Two driven wheels move a pool-cleaning robot over wet tile, liner and concrete. Under water each carries only a few newtons, so grip matters more than strength. Design the tyre, measured from its inner face.
- Rolling diameter 165 mm, width at most 42 mm.
- Rim: radius 76 mm at 2 mm from the inner face, narrowing to 75.6 mm at 35 mm. Its outer edge has six notches, 6.2 mm wide and 5 mm deep.
- Wheel cover: a disc of 70.7 mm radius from 35 to 37.5 mm, snapped to the rim after the tyre is on.
- Drive torque: 1.5 N m, 3 N m at peak, both ways.
- On land it may take 350 N when the robot is set down hard.
- It must go on by hand and stay on without glue.
- Chlorinated water and sun; 40,000 a year.

Grip on a slimy floor at a few newtons calls for edges. Sixty cross ribs, 2.6 mm wide and 2.7 mm high, press through the film where a smooth tread would float on it. TPU is soft enough to stretch over the rim and wears well on concrete, and injection moulding forms ribs and fastening in one shot. It must be a polyether grade, stabilised against sunlight: polyester TPU breaks down in water.

Friction on a wet rim is not to be trusted with the torque, so six keys sit in the rim's notches. At peak each carries 3 N m / 0.075 m / 6 = 7 N.

Sideways, the tyre clasps the rim. A lip covers the outer edge and closes round the wheel cover, and six barbs of 0.8 mm snap behind the inner edge. They stand 1.4 mm above the relieved bore beside them, under 2% of its radius, and are low and short enough to strip from the mould's core. The body under the ribs is 3.8 to 4.2 mm thick, and 3.2 mm where the bore is relieved at the inner edge.

The model, in build123d:

```python
"""Tyre."""

import math
from build123d import *

FAR = 400  # reach of cutters
SEAM = 0.3
DRAFT = 0.7
WHEEL_R = 82.5
TYRE_W = 40
TREAD_R = 79.8
RIBS = 60
RIB_W = 2.6
RIM_R = 76
RIM_W = 35
COVER_R = 70.7
HOOK_ANGLE = 77


def slope(angle):
    return math.tan(math.radians(angle))


def outline(points):
    """A face through plane points. (u, v, r) is a rounded corner, and a list among them a smooth curve through its points."""
    spot = lambda p, end: Vector(*(p[end] if isinstance(p, list) else p)[:2])
    runs = []
    for before, p, after in zip(points[-1:] + points[:-1], points, points[1:] + points[:1]):
        if isinstance(p, list):
            runs.append((spot(p, 0), spot(p, -1), Edge.make_spline([Vector(*q) for q in p])))
        elif len(p) > 2 and p[2]:
            corner = spot(p, 0)
            a, b = (spot(before, -1) - corner).normalized(), (spot(after, 0) - corner).normalized()
            half = math.acos(a.dot(b)) / 2
            start, end = (corner + way * (p[2] / math.tan(half)) for way in (a, b))
            runs.append((start, end, Edge.make_three_point_arc(start, corner + (a + b).normalized() * (p[2] / math.sin(half) - p[2]), end)))
        else:
            runs.append((spot(p, 0), spot(p, 0), None))
    edges = []
    for (_, end, curve), (start, _, _) in zip(runs, runs[1:] + runs[:1]):
        edges += [curve] if curve else []
        edges += [Edge.make_line(end, start)] if (end - start).length > 1e-6 else []
    face = Face(Wire(edges))
    return face if face.normal_at().Z > 0 else -face


def around(solid, count, start=0):
    return [Rot(0, 0, start + k * 360 / count) * solid for k in range(count)]


def across(points, y0=-FAR, y1=FAR):
    """A side outline (x, z) drawn out from y0 to y1."""
    return Solid.extrude(Plane.XZ.offset(-y0) * outline(points), (0, y1 - y0, 0))


def block(x0, x1, y0, y1, z0, z1):
    return Solid.make_box(x1 - x0, abs(y1 - y0), z1 - z0, Plane((x0, min(y0, y1), z0)))


def rim_radius(z):
    return RIM_R - (z - 2) * slope(DRAFT)


rib = [(TREAD_R - 1, 0), (WHEEL_R, 0), (WHEEL_R, TYRE_W - 2.5), (TREAD_R + 1.2, TYRE_W - 2.3),
       (TREAD_R + 1.2, TYRE_W - 0.7), (TREAD_R - 1, TYRE_W - 0.7)]
barb = [(RIM_R, 0), (RIM_R - 0.8, 1.2), (RIM_R - 0.8, 2), (RIM_R + 1, 2), (RIM_R + 1, 0)]
with BuildPart() as tyre:
    with BuildSketch(Plane.XZ):
        Polygon((RIM_R + 0.6, 0), (TREAD_R, 0), (TREAD_R, TYRE_W - 0.6), (TREAD_R - 0.6, TYRE_W), (COVER_R + 0.8, TYRE_W),
                (COVER_R + SEAM, TYRE_W - 0.5),
                (COVER_R + SEAM, RIM_W + 2.5), (COVER_R + 0.8, RIM_W + 2), (COVER_R + 0.9, RIM_W), (rim_radius(RIM_W), RIM_W),
                (rim_radius(5), 5), (RIM_R + 0.55, 4.2),
                align=None)  # the bore is relieved over the gates of rim and cover
    revolve(axis=Axis.Z)
    add(around(across(rib, -RIB_W / 2, RIB_W / 2), RIBS))
    add(around(block(RIM_R - 2.5, RIM_R + 1, -3, 3, RIM_W - 5, RIM_W + 1), 6, HOOK_ANGLE))  # keys that drive it
    add(around(across(barb, -3, 3), 6, HOOK_ANGLE + 30))  # barbs behind the rim

result = tyre.part
```
